- A small quadcopter of 48 g stands on four of these, one under each motor. Each also closes the motor's cup and keeps the motor from dropping out.
- Datum: motor axis, floor at height 0.
- Cup: round mouth 7.22 mm in diameter, rim at 0.8, about 8.6 outside.
- Cup slots: four, about 1.5 wide, at 45° to the lead side and every 90°, open below and up to 7.3.
- Motor: its end face is at 4.0. The cup grips the upper 3 mm of its can with a press fit of 0.08 mm. Two 0.6 mm leads leave it and go out through a 1.5 mm slot on one side.
- Loads: landings on hard floors, and falls of 0.5 m.
- It goes in by hand, without glue, 800,000 times a year.

A soft plug can do both jobs: grip the cup and cushion the landing. I mould it in TPE, 7.57 mm across, so that it is squeezed by 0.35 mm in the mouth.

It is 4.0 mm high and reaches the motor's end face, which keeps the motor up against its seat. The sole stands 0.8 mm below the cup's rim, so rubber meets the floor first.

Friction alone could let it creep out. Four keys, 1.4 mm wide and 1.2 mm high, slide up into the cup's slots, but they don't prevent this: the slots are open below, so the keys only stop the plug from turning.

The squeeze has to hold it. The notch for the leads slits the wall, which then yields easily, so I count only the unbroken rubber below the notch, from the end of the cup's lead-in at 1.1 up to 1.3. In TPE of about 3 MPa it presses with 3 × 0.35/7.57/(1 − 0.5) = 0.28 MPa on 0.2 × 15 = 3 mm², which at a friction coefficient of 0.5 gives about 0.4 N. A fall of 0.5 m that stops within 2 mm, at 250 g, pulls on the plug's own 0.11 g with 0.3 N. A new plug stays in, but once the rubber has slackened by half, 0.2 N is left and it can come out. So the sole must grow from 1.1 to 1.5 mm, and the notch's floor rise with it from 1.3 to 1.7. Then 0.6 × 15 = 9 mm² grips with about 1.3 N, or 0.6 N when slack, and the leads, which hang down to 1.8, still clear it. The motor's 2.8 g would pull with 7 N. The plug can't hold that; it is left to the cup's press fit. In moist nylon of about 1000 MPa, with a wall of 1 mm at a mean radius of 4 mm, that presses with 1000 × 0.08/7 × 1/4 = 2.9 MPa on 66 mm². At a friction coefficient of 0.2 it holds some 38 N, and about 12 N when the nylon has relaxed to a third, so the motor stays in.

The plug is hollow, with walls and sole of 1.1 mm. That leaves room for the leads to turn under the motor, and a 1.7 mm notch in one side lets them out. The mould parts through the keys.

CAD program (build123d, mm):

```python
"""Foot. A soft plug under the motor, notched for its leads; four keys show in the cup's slots."""

from build123d import *

LEAD_IN = 0.3
CUP_MOUTH_D = 7.22                # half a degree of draft below the seat
KEY_SLOT_W = 1.4
WIRE_SLOT_W = 1.5
FOOT_WALL, FOOT_GRIP, FOOT_KEY_Z = 1.1, 0.35, (2.4, 3.6)
MOTOR_L = 16
MOTOR_TOP = 20.0
MOTOR_BOTTOM = MOTOR_TOP - MOTOR_L
UP = (Align.CENTER, Align.CENTER, Align.MIN)

radius = (CUP_MOUTH_D + FOOT_GRIP) / 2
with BuildPart() as part:
    with BuildSketch(Plane.XZ) as section:
        Polygon((0, 0), (radius, 0), (radius, MOTOR_BOTTOM - LEAD_IN), (radius - LEAD_IN, MOTOR_BOTTOM), (radius - FOOT_WALL, MOTOR_BOTTOM), (radius - FOOT_WALL - 0.1, FOOT_WALL), (0, FOOT_WALL), align=None)
        fillet(section.vertices().group_by(Axis.Y)[0].sort_by(Axis.X)[-1], 0.7)
    revolve(section.sketch, Axis.Z)
    with PolarLocations(radius, 4, 45), Locations((0, 0, FOOT_KEY_Z[0])):
        Box(1.1, KEY_SLOT_W, FOOT_KEY_Z[1] - FOOT_KEY_Z[0], align=UP)
    with Locations((-radius, 0, FOOT_WALL + 0.2)):
        Box(3, WIRE_SLOT_W + 0.2, MOTOR_BOTTOM, align=UP, mode=Mode.SUBTRACT)

result = part.part
```
